Four soft stops, two at each end, protect a linear slide that overruns. A pair must catch 18.5 kg moving at 0.5 m/s, and the screw, coupling and motor rotor that turn with it at 314 rad/s (about 0.00001 kg m² together), while the drive still pushes with 510 N, and no metal may meet; this is a rare accident, not a working stop. Each is bonded to a steel disc 8 mm across and 1.5 mm thick, flush with the mounting face, and held through it by an M3 button head screw, whose head is 5.7 mm across and 1.65 mm high and is tightened from the struck end. Flat steel touches the stop 12 mm from the mounting face, other metal can meet 8 mm after that, and the nearest neighbour leaves a circle of 10.9 mm around its axis. That makes 4,000 a year, for indoor use.

The pair has to absorb ½ x 18.5 x 0.5² = 2.3 J from the sliding mass and ½ x 0.00001 x 314² = 0.5 J from the turning parts, 2.8 J in all, plus whatever the drive's push adds. Polyurethane of 95 Shore A, 10 mm across with a 6 mm hole, should give about 350 N/mm a pair. At 5.7 mm it stores ½ x 350 x 5.7² = 5,700 N mm, which equals 2,800 + 510 x 5.7. The screw's head is reached only after 12 - 1.5 - 1.65 = 8.85 mm. At about half its length it must swell to 11.8 mm or more and press on its neighbours, so stiffness and crush need a test.

The 6 mm hole runs the full length above the disc, so head and key go in from the struck end. The disc lies in an 8 mm recess, with a 1 mm rim of polyurethane around it to add bond.

At 4,000 a year an injection mould is worthwhile, and it bonds the disc in the same shot, provided the disc is first cleaned and coated with a bonding agent. The struck edge is rounded by 0.5 mm.

The model, in build123d:

```python
"""Buffer."""

from typing import NamedTuple
from build123d import *

class Metric(NamedTuple):
    d: float
    pitch: float
    clear: float  # clearance hole
    head_d: float  # socket cap head
    head_bore: float  # counterbore for it
    key: float  # hexagon key

    @property
    def core(self):
        return self.d - self.pitch

    @property
    def sink_d(self):  # ISO 10642 countersink
        return 2.24 * self.d

    @property
    def head_depth(self):  # counterbore that just sinks the head
        return self.d + 0.4


M3 = Metric(3, 0.5, 3.4, 5.5, 6, 2.5)
LEAD_IN = 0.5  # radius of the struck edge
BUFFER_D = 10
BUFFER_L = 12
FOOT_D, FOOT_L = 8, 1.5  # bonded in; a button head tightens on it
UPWARD = (Align.CENTER, Align.CENTER, Align.MIN)

with BuildPart() as buffer:
    Cylinder(BUFFER_D / 2, BUFFER_L, align=UPWARD)
    fillet(buffer.edges().sort_by(Axis.Z)[-1], LEAD_IN)
    Cylinder(FOOT_D / 2, FOOT_L, align=UPWARD, mode=Mode.SUBTRACT)
    Hole(M3.head_bore / 2)

result = buffer.part
```
